Plugs and cables leave the back of a robot's base through an upright connector plate, where boots and trolleys can strike them from either side. One guard is needed at each side.

Datum: the middle of the plate's outer face.
- Fixing points: two M6 screws per side, 194 mm out from the middle, 50 mm above and below it. They also hold the plate.
- The sockets' flanges reach 146 mm from the middle.
- Shield the plugs to at least 200 mm out from the plate.
- A hood lies 93 mm above the middle. Its front lip hangs 235 mm out, and its sides end 213 mm from the middle. Stay inside all three.
- A sideways push of 100 N at the outer edge must leave no bend.
- Hosed down; bare hands reach in here.
- 3,000 a year.

The job is a wall beside the plugs, fixed along one edge, so a single bent sheet does it. I take 3 mm DC01, laser-cut, folded once at 90° with a 3 mm inside radius, then tumbled for the hands and zinc-plated for the water.

The wall is 166 mm high, which leaves 10 mm under the hood, and it ends 228 mm from the plate, 7 mm short of the lip. The 22 mm foot turns inward under the two screws, well clear of the sockets. The wall's outer face then lies 211 mm from the middle, inside the hood's edge.

The holes are 6.6 mm and sit 11 mm from the start of the bend, so a 10 mm screw head stays on flat metal. The push gives 100 N × 228 mm = 22.8 N m. Across the screw line, with both holes taken off, that is about 100 MPa, below the steel's yield. The same piece, turned round, fits the other side.

The model, in CadQuery:

```python
"""Connector guard. The origin lies on the plate's outer face, level with its middle and 205 mm to the side, where the bend starts.
x runs along the upright fold, y away from the plate's middle and z straight out from the plate."""

import cadquery as cq

CLEAR = {3: 3.4, 4: 4.5, 5: 5.5, 6: 6.6, 8: 9, 10: 11, 12: 13.5, 16: 17.5, 20: 22, 24: 28}

NOSE_SCREWS = [(u, v) for u in (-194, 194) for v in (-50, 50)]

SHEET_T, BEND_R = 3, 3
GUARD_SCREW_TO_BEND = 11
W, FOOT, LEG, CORNER_R = 166, 22, 222, 4

outer_r = BEND_R + SHEET_T
top = outer_r + LEG

result = (
    cq.Workplane("YZ")
    .moveTo(-FOOT, 0)
    .lineTo(0, 0)
    .tangentArcPoint((outer_r, outer_r), relative=False)
    .lineTo(outer_r, top)
    .lineTo(SHEET_T, top)
    .lineTo(SHEET_T, outer_r)
    .tangentArcPoint((0, SHEET_T), relative=False)
    .lineTo(-FOOT, SHEET_T)
    .close()
    .extrude(W / 2, both=True)
    .edges("(|Z and <Y) or (|Y and >Z)")
    .fillet(CORNER_R)
    .copyWorkplane(cq.Workplane("XY"))
    .pushPoints([(v, -GUARD_SCREW_TO_BEND) for _, v in NOSE_SCREWS[:2]])
    .circle(CLEAR[6] / 2)
    .cutBlind(SHEET_T)
)
```
